- One sheet of the toothed inner core of a servo motor's stator; 166 sheets make a stack 58.1 mm long.
- Datum: motor axis, first coil at 0°.
- Rotor: 35.0 mm across, eight poles, up to 4,500 rpm, with a 0.5 mm running gap.
- Coils: twelve, every 30°, wound beforehand and pushed inward from outside. Each has an opening 5.56 mm wide and lies between radii of 19 and 32.3 mm.
- Outer ring: pressed on along the axis after the coils. It has twelve notches, 5.54 mm wide, with their floors on a 67.2 mm circle.
- The stack must hold together, with a round bore, before the ring goes on.
- Field frequency up to 300 Hz.
- 3,320,000 sheets a year.

Coils that come on from outside need teeth that are free at their outer ends, so the teeth must be joined at the bore. I stamp a twelve-armed star from 0.35 mm M270-35A; over three million sheets a year carry the die easily, and thin sheet keeps eddy losses down at 300 Hz.

The bore is 36 mm. Between neighbouring teeth runs a bridge only 0.4 mm thick and 3.2 mm long. It keeps the bore in one piece, yet saturates, so it shorts little of the magnets' flux.

Each tooth is 5.5 mm wide, which lets the coil slide over it and leaves 0.04 mm in the ring's notch. The tips lie on 67.22 mm, 0.02 mm over the notch floors, so that they bear there and close the magnetic path.

Six of the tips have a notch 0.5 mm deep for the weld seams that join the stack, so the weld stays below the tips.

The part in CadQuery (millimetres):

```python
"""Lamination."""

import math
import cadquery as cq

SLOTS = 12
SHEET_T = 0.35
STATOR_BORE = 36
TOOTH_W = 5.5
TOOTH_FROM = 19
STAR_D = 67.2
STAR_GRIP = 0.02
BRIDGE_T, BRIDGE_L = 0.4, 3.2  # thin enough to saturate, they hold the star together
WELD_NOTCH_D, WELD_NOTCH = 1.6, 0.5


def polar(radius, degrees):
    return radius * math.cos(math.radians(degrees)), radius * math.sin(math.radians(degrees))


def around(radius, count, first=0):
    return [polar(radius, first + 360 * k / count) for k in range(count)]


def slot():
    """The room between two teeth of the star, lying along x and open outward."""
    across = polar(TOOTH_W / 2, 180 / SLOTS - 90)
    flank = [
        (x + across[0], y + across[1])
        for x, y in (polar(along, 180 / SLOTS) for along in (TOOTH_FROM, STAR_D / 2 + 1.5))
    ]
    shoe = ((TOOTH_FROM - BRIDGE_L / 2 * math.sin(math.pi / SLOTS)) / math.cos(math.pi / SLOTS), BRIDGE_L / 2)
    side = [(math.sqrt((STATOR_BORE / 2 + BRIDGE_T) ** 2 - BRIDGE_L**2 / 4), BRIDGE_L / 2), shoe, *flank]
    return (
        cq.Workplane("XY")
        .polyline([(x, -y) for x, y in side] + side[::-1])
        .threePointArc((STATOR_BORE / 2 + BRIDGE_T, 0), (side[0][0], -side[0][1]))
        .close()
        .extrude(SHEET_T)
        .edges("|Z")
        .filter(lambda e: math.dist((e.Center().x, abs(e.Center().y)), flank[0]) > 0.01)
        .fillet(0.2)
    )


def weld_notches(outside):
    """Centres of the six notches for a stack's seams."""
    return around(outside / 2 + WELD_NOTCH_D / 2 - WELD_NOTCH, SLOTS // 2, 360 / SLOTS)


lamination = (
    cq.Workplane("XY")
    .circle((STAR_D + STAR_GRIP) / 2)
    .circle(STATOR_BORE / 2)
    .extrude(SHEET_T)
)

room = slot()
for k in range(SLOTS):
    lamination = lamination.cut(room.rotate((0, 0, 0), (0, 0, 1), (k + 0.5) * 360 / SLOTS))

notches = cq.Workplane("XY").pushPoints(weld_notches(STAR_D)).circle(WELD_NOTCH_D / 2).extrude(SHEET_T)
result = lamination.cut(notches)
```
